A tiny gearmotor swings a camera from side to side, and this pinion sits on its shaft.

- The shaft is 1.97 mm across, with a flat 0.73 mm from its axis. It stands 2.5 mm out of the motor's face.
- A fixed wall lies 2.8 mm from that face.
- The driven gear has 38 teeth, module 0.5, 20 degrees. Its teeth run from 0.5 to 2.5 mm from the motor's face, and its axis is parallel, 15 mm away.
- Torque is 0.03 N m in use and up to 0.046 N m when the camera is driven against its end stop, which happens at each start.
- It runs dry, indoors as it were, behind a sealed window.
- 150 a year.

The number of teeth follows from the spacing: 2 x 15 / 0.5 - 38 = 22. The pinion is 12 mm over its tips and as wide as the driven gear, 2 mm.

Between motor and wall there are only 2.8 mm, so a hub with a set screw has no place. The torque goes through the shaft's flat instead: the bore is broached to a D, 2 mm across with its flat 0.75 mm from the axis. That leaves 0.02 mm at the flat. Retaining compound then only has to keep the pinion from creeping along the shaft.

At the end stop the tooth force is 0.046 / 0.0055 = 8.4 N, which bends the teeth with about 25 MPa. Brass is strong enough, hobs cleanly at this fine pitch and cannot rust.

The part in CadQuery (millimetres):

```python
"""Pan pinion. z = 0 is its end at the shaft's tip, 2.5 mm from the motor's face, and z runs toward the motor."""

import math
import cadquery as cq

SIDES = (-1, 1)


def polar(r, degrees):
    return r * math.cos(math.radians(degrees)), r * math.sin(math.radians(degrees))


PAN_PIN_D = 2
PAN_FLAT = 0.75                                                     # from the axis of the pan motor's D shaft
FINE_BACKLASH = 0.05
FINE_M = 0.5
PAN_PINION_Z = 22
PAN_GEAR_Y = (-9.7, -7.7)


def gear_outline(module, teeth, backlash, pressure_angle=20):
    """Involute teeth in the transverse plane, one tooth on +x."""
    pitch_r = module * teeth / 2
    base_r, tip_r, root_r = pitch_r * math.cos(math.radians(pressure_angle)), pitch_r + module, pitch_r - 1.25 * module

    def involute(r):
        a = math.acos(min(base_r / r, 1))
        return math.tan(a) - a

    def half(r):
        return math.degrees(math.pi / 2 / teeth - backlash / 2 / pitch_r + involute(pitch_r) - involute(r))

    low = max(base_r, root_r + 0.3 * module)
    radii = [low + (tip_r - low) * k / 4 for k in range(5)]
    heel = half(low) + math.degrees(0.2 * module / root_r)
    step = 360 / teeth

    outline = cq.Workplane("XY").moveTo(*polar(root_r, -heel))
    for k in range(teeth):
        a = k * step
        rise, fall = ([polar(r, a + s * half(r)) for r in radii] for s in SIDES)
        outline = (
            outline
            .spline(rise, includeCurrent=True)
            .threePointArc(polar(tip_r, a), fall[-1])
            .spline(fall[-2::-1] + [polar(root_r, a + heel)], includeCurrent=True)
            .threePointArc(polar(root_r, a + step / 2), polar(root_r, a + step - heel))
        )
    return outline.close()


width = PAN_GEAR_Y[1] - PAN_GEAR_Y[0]
flat_y = math.sqrt((PAN_PIN_D / 2) ** 2 - PAN_FLAT ** 2)

bore = (
    cq.Workplane("XY")
    .moveTo(PAN_FLAT, flat_y)
    .threePointArc((-PAN_PIN_D / 2, 0), (PAN_FLAT, -flat_y))
    .close()
    .extrude(width)
)

result = gear_outline(FINE_M, PAN_PINION_Z, FINE_BACKLASH).extrude(width).cut(bore)
```
